An equipment rack slides into a closed tube, and its far end has to find its seat where no hand can reach. Two of these parts carry that end. Each is fixed to the rack's end frame, which is 8 mm thick with an M5 thread right through; the frame's outer face is the datum. A ring faces it 8 mm away, with a 6.2 mm hole, 14 mm deep, whose mouth is countersunk to 8 mm.

The heaviest rack puts about 115 N on each part, square to its axis. The air inside is dry, but salt water may get in during service. Seventy-two are needed a year.

Blind entry asks for a long lead: the nose tapers from 6 mm to 2 mm over its last 6 mm, and the ring's countersink catches it. Behind the taper are 7 mm of straight pin, of which 6 mm sit in the hole.

The part is turned from 8 mm hexagon bar in 316, so a spanner can tighten it. The hexagon is 7 mm long in the 8 mm gap, which leaves 1 mm of end play. An M5 stud, as long as the frame is thick, screws in up to the shoulder, and a relief groove lets it seat.

At worst the load acts 14 mm from the frame: 115 × 14 = 1.6 N m. With 2 kN of preload the shoulder stays closed up to at least 2 N m, and the 3.9 mm neck sees 167 MPa. So the pin must be tightened properly; left loose, its neck would take the bending.

The part in FreeCAD (millimetres):

```python
"""Rack pin."""

import math

import FreeCAD as App
import Part
from FreeCAD import Vector

FRAME_T = 8
RACK_PIN_D = 6
RACK_PIN_L = 13
RACK_PIN_AF = 8
RACK_PIN_HEX = 7

# Hexagon, with corners on the x axis
corner_r = RACK_PIN_AF / 2 / math.cos(math.radians(30))
corners = [
    Vector(corner_r * math.cos(math.radians(60 * i)), corner_r * math.sin(math.radians(60 * i)), 0)
    for i in range(6)
]
pin = Part.Face(Part.makePolygon([*corners, corners[0]])).extrude(Vector(0, 0, RACK_PIN_HEX))

# Nose: a straight length, then a 6 mm taper
nose = [
    Part.makeCylinder(RACK_PIN_D / 2, RACK_PIN_L - 6, Vector(0, 0, RACK_PIN_HEX)),
    Part.makeCone(RACK_PIN_D / 2, 1, 6, Vector(0, 0, RACK_PIN_HEX + RACK_PIN_L - 6)),
]

# Stud: chamfered end, straight length, and a relief under the hexagon
stud = [
    Part.makeCone(1.9, 2.5, 0.6, Vector(0, 0, -FRAME_T)),
    Part.makeCylinder(2.5, FRAME_T - 0.6 - 2, Vector(0, 0, 0.6 - FRAME_T)),
    Part.makeCylinder(1.95, 2, Vector(0, 0, -2)),
]

result = pin.multiFuse(nose + stud).removeSplitter()
Part.show(result)
```
